This beam spans a router's gantry and guides the cutting head along its front. Positions are from its centre. Two guide rails, 1,020 mm long, lie on the front face 40 mm above and below the middle, with M5 screws every 60 mm. On top, the spacers under a drive screw's supports span 1,024 mm and take M6 screws in two lines 20 mm either side of the middle. Underneath, plates at each end take M6 at 420 and 445 mm out, again 20 mm either side. A cable tray takes M5 along the middle of the rear face. Each end gets a cap with four pegs, 7.1 mm thick and 7 mm long, in a rectangle 40 mm wide and 80 mm high. A 280 N cut acts front to back, 252 mm below the middle. We need 300 a year and can't mill pieces this long.

The cut twists the beam with 280 x 0.252 = 71 N m, so I want a closed, tall section. Every fixing lies on a 40 mm grid: three lines on front and rear, two on top and underneath. An 80 x 120 T-slot profile has its slots on just those lines, so slot nuts take all the screws and no long face needs drilling or milling. The rails then seat on the extruded faces, and their straightness is set at assembly.

It is 6063-T6, bought anodised and sawn to 1,026 mm, which leaves 3 mm beyond each end of the rails and 1 mm beyond the screw's spacers. The motor's mount overhangs its spacer by 10 mm, so it reaches 9 mm past the beam's end.

The profile's cores are 6.8 mm. At each end the four outer ones are reamed to 7 mm, 9 mm deep. That gives the 7.1 mm pegs a light press fit and 2 mm of room beyond their tips.

The part in CadQuery (millimetres):

```python
"""Gantry beam, along z about its centre, with its top toward +y and its rear toward +x."""

import cadquery as cq

TAP_DRILL = {3: 2.5, 4: 3.3, 5: 4.2, 6: 5.0, 8: 6.8}
CELL = 40
SLOT_MOUTH, SLOT_LIP, SLOT_WIDTH, SLOT_KNEE, SLOT_DEPTH, SLOT_FLOOR = 8.2, 4.3, 20.4, 8, 12.5, 11.4
PROFILE_CORNER, CORNER_VOID, CORNER_VOID_AT = 2, 5.6, 4.9
VOID_TIP, VOID_FLAT = 17.5, 12.5  # the diamond between two cells
BEAM_LENGTH = 1026
PEG_LENGTH = 7
PEG_HOLE = 7


def place(x, y, turn=0):
    return cq.Location((x, y, 0), (0, 0, 1), turn)


def cells(count):
    return [(k - (count - 1) / 2) * CELL for k in range(count)]


def slotted_outline(nx, ny):
    """The outside of a profile of nx by ny cells, with its T-slots."""
    half = [(SLOT_MOUTH / 2, 1), (SLOT_MOUTH / 2, -SLOT_LIP), (SLOT_WIDTH / 2, -SLOT_LIP), (SLOT_WIDTH / 2, -SLOT_KNEE), (SLOT_FLOOR / 2, -SLOT_DEPTH)]
    slot = [(-x, y) for x, y in half] + half[::-1]
    slots = [
        place(0, 0, turn) * place(x, deep * CELL / 2)
        for turn, count, deep in ((0, nx, ny), (90, ny, nx), (180, nx, ny), (270, ny, nx))
        for x in cells(count)
    ]
    return (
        cq.Sketch()
        .rect(nx * CELL, ny * CELL)
        .vertices()
        .fillet(PROFILE_CORNER)
        .reset()
        .push(slots)
        .polygon(slot + slot[:1], mode="s")
        .reset()
    )


def profile(nx, ny):
    """The extruded section: cores for M8, corner voids, diamonds between the cells, and ports for M5 where webs cross."""
    knee = VOID_TIP - VOID_FLAT
    diamond = [(VOID_TIP, 0), (knee, VOID_FLAT), (-knee, VOID_FLAT), (-VOID_TIP, 0), (-knee, -VOID_FLAT), (knee, -VOID_FLAT)]
    voids = [place(x, y) for x in cells(nx) for y in cells(ny - 1)] + [place(x, y, 90) for x in cells(nx - 1) for y in cells(ny)]
    ports = [(x, y) for x in cells(nx - 1) for y in cells(ny - 1)]
    return (
        slotted_outline(nx, ny)
        .rarray(CELL, CELL, nx, ny)
        .circle(TAP_DRILL[8] / 2, mode="s")
        .reset()
        .rarray(nx * CELL - 2 * CORNER_VOID_AT, ny * CELL - 2 * CORNER_VOID_AT, 2, 2)
        .circle(CORNER_VOID / 2, mode="s")
        .reset()
        .push(voids)
        .polygon(diamond + diamond[:1], mode="s")
        .reset()
        .push(ports)
        .rect(2 * knee, 2 * knee)
        .circle(TAP_DRILL[5] / 2, mode="s")
        .reset()
        .clean()
    )


def peg_holes(z, depth):
    return (
        cq.Workplane("XY", origin=(0, 0, z))
        .rarray(CELL, 2 * CELL, 2, 2)
        .circle(PEG_HOLE / 2)
        .extrude(depth)
    )


beam = cq.Workplane("XY", origin=(0, 0, -BEAM_LENGTH / 2)).placeSketch(profile(2, 3)).extrude(BEAM_LENGTH)

result = (
    beam
    .cut(peg_holes(BEAM_LENGTH / 2, -(PEG_LENGTH + 2)))
    .cut(peg_holes(-BEAM_LENGTH / 2, PEG_LENGTH + 2))
)
```
